Two identical cross members brace the base of a laser cutter's welded frame, and each carries one 13 kg extraction fan. Each spans 1,320 mm between upright steel faces, to which its ends are welded. With the datum at mid-span on the top face, the fans have M6 threaded bosses, 8 mm deep, that stand on this face. One fan's bosses lie at −185 and +145 mm, the other's at +145 and +475 mm, and the two members must be interchangeable. The fans can only be screwed from below, after the frame is welded and painted. Fork extensions pass underneath, so nothing may hang more than 95 mm below the top face. The workshop is dusty, and 300 are needed a year.

The member has to brace the frame, hold a fan and let a screw in from below. Square tube of S235, 80 × 80 × 5 mm, welds straight to the frame and stays within the 95 mm depth. It is sawn to 1,320 mm and drilled in a jig.

The fan's 13 kg at mid-span bends it 128 × 1,320³ / (48 × 210,000 × 1.31×10⁶) = 0.02 mm, so stiffness is no issue.

The top wall has three 6.6 mm holes, at −185, +145 and +475 mm. Both fan positions share the middle one, so a single part serves both places. Below each, a 14 mm hole in the bottom wall lets a 10 mm screw head and its driver pass up inside the tube. An M6 × 12 screw through the 5 mm wall then reaches 7 mm into the 8 mm boss. There is one more 6.6 mm hole in the middle of the underside.

The model, in CadQuery:

```python
"""Fan tie."""

import cadquery as cq

CLEAR = {3: 3.4, 4: 4.5, 5: 5.5, 6: 6.6, 8: 9}
TUBE = 80
TUBE_WALL = 5
TUBE_R = 10
BED_HALF = 660
DUCT_Y = -20
FAN_FOOT = 165


def holes(a, b, d, spots=((0, 0),)):
    return cq.Workplane("XY", origin=(0, 0, a)).pushPoints(spots).circle(d / 2).extrude(b - a)


def box_tube(length, w, h, wall, r):
    outer = cq.Workplane("XY").box(w, length, h).edges("|Y").fillet(r)
    inner = cq.Workplane("XY").box(w - 2 * wall, length, h - 2 * wall).edges("|Y").fillet(r - wall)
    return outer.cut(inner)


def tie(wall, r):
    tube = box_tube(2 * BED_HALF, TUBE, TUBE, wall, r).translate((0, 0, -TUBE / 2))
    return tube.cut(holes(-TUBE, -TUBE / 2, CLEAR[6]))  # vent


spots = [(0, DUCT_Y + k * FAN_FOOT) for k in (-1, 1, 3)]
result = (
    tie(TUBE_WALL, TUBE_R)
    .cut(holes(-TUBE_WALL, 0, CLEAR[6], spots))
    .cut(holes(-TUBE, -TUBE / 2, 14, spots))  # the fan's screws and their driver come up through these
)
```
